We need the upper cover of a round floor robot, 50,000 a year. Millimetres; z from the floor, x and y from the centre, nose to -y.

- Top at z 81. The rim meets the chassis at z 74, radius 151.
- Six chassis towers end at z 58: (±59, -107), (±142, 13.5), (±103, 97). ST2.9 screws come up through them.
- A panel 282 across and 2 thick is bonded in flush; a 3.5 wide sprue stub sits under its middle.
- An 18 mm button with a 22 mm flange below sits at (0, -72).
- Everything else moving below stays under z 73.6, except the latch hook of a pull-out box: 12 wide, up to z 76.5, back face at y 148.7. The cover must catch it.
- The box is guided by its groove, 2.4 wide, floor up to z 72, y 79 to 141.
- A hand leans on top with 100 N. The circuit board, top at z 60.6, is propped at (0, -57) and (0, -87).
- Two fixed wheel housings reach up to z 74.6, from x ±90 to ±114, with their crowns at y 34.

The cover closes the robot, carries a hand and steers the box, so it is one ABS moulding, drawn upward and parted at the rim.

The plate under the panel is 2.8 mm thick. Ribs 1.6 mm thick at 36 mm pitch stiffen it and end at z 74.2, 0.6 mm above the moving parts. They stop at x ±88, short of the taller wheel housings, which the bare plate clears by 1.6 mm. Two 5.6 mm pillars, bored 2.4 mm, stand on the board over its props: 100 N on one alone, 18 mm² at its foot, is 5.6 MPa, and the button is spared.

Six 6.2 mm bosses with 2.4 mm pilot holes reach down to the towers. The panel's recess has a small pocket for the sprue stub. The button's hole leaves 0.5 mm all round.

A 2 mm blade under the plate runs in the box's groove with 0.2 mm each side; its far end is tapered. Outside the panel the underside rises to z 78.2, which gives the hook room, and the rim overlaps the hook by 2.5 mm.

The model, in FreeCAD:

```python
"""Top shell."""

from math import atan2, radians, tan
import FreeCAD as App
import Part
from FreeCAD import Vector

WALL, THIN, DRAFT, SEAM = 2, 1.6, 0.55, 0.2
LARGE_PILOT = 2.4
LARGE_BOSS = 6.2
BODY_R = 151.5
HEIGHT = 81
LEDGE = 20
RIM = 74
TOWERS = [(59, -107), (142, 13.5), (103, 97)]
TOWER_TOP = 58
PANEL_R, PANEL_T, SHELL_UNDER, SHELL_RIB_R = 141, 2, 76.2, 118
GATE_POCKET = (8, 0.8)  # in the shell, under the stub of the panel's sprue
BUTTON_AT, BUTTON_D, BUTTON_GAP = (0, -72), 18, 0.5
PILLARS = [(0, BUTTON_AT[1] + s * 15) for s in (-1, 1)]
PILLAR_D = 5.6
BOARD_Z = 59
BOARD_T = 1.6
RAIL_X = 88
GUIDE_W = 2
GUIDE_Y = (79, 141)
GUIDE_Z = 72.3
SIDES = (-1, 1)
LEAN = tan(radians(DRAFT))


def paired(points):
    return [(s * x, y) for x, y in points for s in SIDES]


def block(w, h, z0, z1, x=0, y=0):
    return Part.makeBox(w, h, z1 - z0, Vector(x - w / 2, y - h / 2, z0))


def pins(d, places, z0, z1):
    """Round pins drawn from z0 to z1; their sides lean in by the draft."""
    length, way = abs(z1 - z0), Vector(0, 0, 1 if z1 > z0 else -1)
    return [Part.makeCone(d / 2, d / 2 - length * LEAN, length, Vector(x, y, z0), way) for x, y in places]


def turned(*profile):
    """The solid that an (r, z) outline sweeps about z; a point with a third number is the middle of an arc."""
    ring = [*profile, profile[0]]
    at = lambda point: Vector(point[0], 0, point[1])
    edges = []
    for a, b, c in zip(ring, ring[1:], [*ring[2:], None]):
        if len(a) == 3:
            continue
        if len(b) == 3:
            edges.append(Part.Arc(at(a), at(b), at(c)).toShape())
        else:
            edges.append(Part.makeLine(at(a), at(b)))
    return Part.Face(Part.Wire(edges)).revolve(Vector(0, 0, 0), Vector(0, 0, 1), 360)


def guide_outline(z):
    """The guide's outline at height z; it grows upwards by the draft."""
    (y0, y1), half = GUIDE_Y, GUIDE_W / 2
    grow = (z - GUIDE_Z) * LEAN
    slant = atan2(half / 2, 2)
    side, low = half + grow, y0 - grow
    shoulder = y1 - 2 + grow * tan(slant / 2)
    tip, top = half / 2 + grow * tan((radians(90) - slant) / 2), y1 + grow
    points = [(-side, low), (side, low), (side, shoulder), (tip, top), (-tip, top), (-side, shoulder), (-side, low)]
    return Part.makePolygon([Vector(x, y, z) for x, y in points])


seat, towers, edge = HEIGHT - PANEL_T, paired(TOWERS), BODY_R - (RIM - LEDGE) * LEAN
shell = turned((0, SHELL_UNDER), (PANEL_R, SHELL_UNDER), (PANEL_R + 2.5, HEIGHT - 2.8), (edge - 3.2, HEIGHT - 2.8), (edge - 2.35, HEIGHT - 3.15, 0), (edge - 2, HEIGHT - 4),
               (edge - 1.9, RIM), (edge, RIM), (edge - 0.1, HEIGHT - 4), (edge - 1.25, HEIGHT - 1.2, 0), (edge - 4, HEIGHT), (PANEL_R + SEAM, HEIGHT), (PANEL_R + SEAM, seat), (0, seat))
bosses = pins(LARGE_BOSS, towers, seat - 0.5, TOWER_TOP)

grid = [(k + 0.5) * 36 for k in range(-3, 3)]
rib_z = (SHELL_UNDER - WALL, SHELL_UNDER + 0.5)


def field(inset):
    disc = Part.makeCylinder(SHELL_RIB_R - inset, rib_z[1] - rib_z[0], Vector(0, 0, rib_z[0]))
    return disc.common(block(2 * (RAIL_X - inset), 2 * BODY_R, *rib_z))


bars = [block(THIN, 2 * BODY_R, *rib_z, x=x) for x in grid] + [block(2 * BODY_R, THIN, *rib_z, y=y) for y in grid]
ribs = field(0).cut(field(THIN)).multiFuse(bars).common(field(0)).removeSplitter()

pillars = pins(PILLAR_D, PILLARS, SHELL_UNDER + 0.5, BOARD_Z + BOARD_T)
guide = Part.makeLoft([guide_outline(GUIDE_Z), guide_outline(SHELL_UNDER + 0.5)], True, True)
shell = shell.multiFuse([*bosses, *ribs.Solids, *pillars, guide]).removeSplitter()

pilots = pins(LARGE_PILOT, [*towers, *PILLARS], TOWER_TOP - 1, SHELL_UNDER)
button = Part.makeCylinder(BUTTON_D / 2 + BUTTON_GAP, HEIGHT - SHELL_UNDER + 1, Vector(*BUTTON_AT, SHELL_UNDER - 1))
gate = Part.makeCylinder(GATE_POCKET[0] / 2, PANEL_T + GATE_POCKET[1], Vector(0, 0, seat - GATE_POCKET[1]))
for tool in [*pilots, button, gate]:
    shell = shell.cut(tool)

result = shell.removeSplitter()
Part.show(result)
```
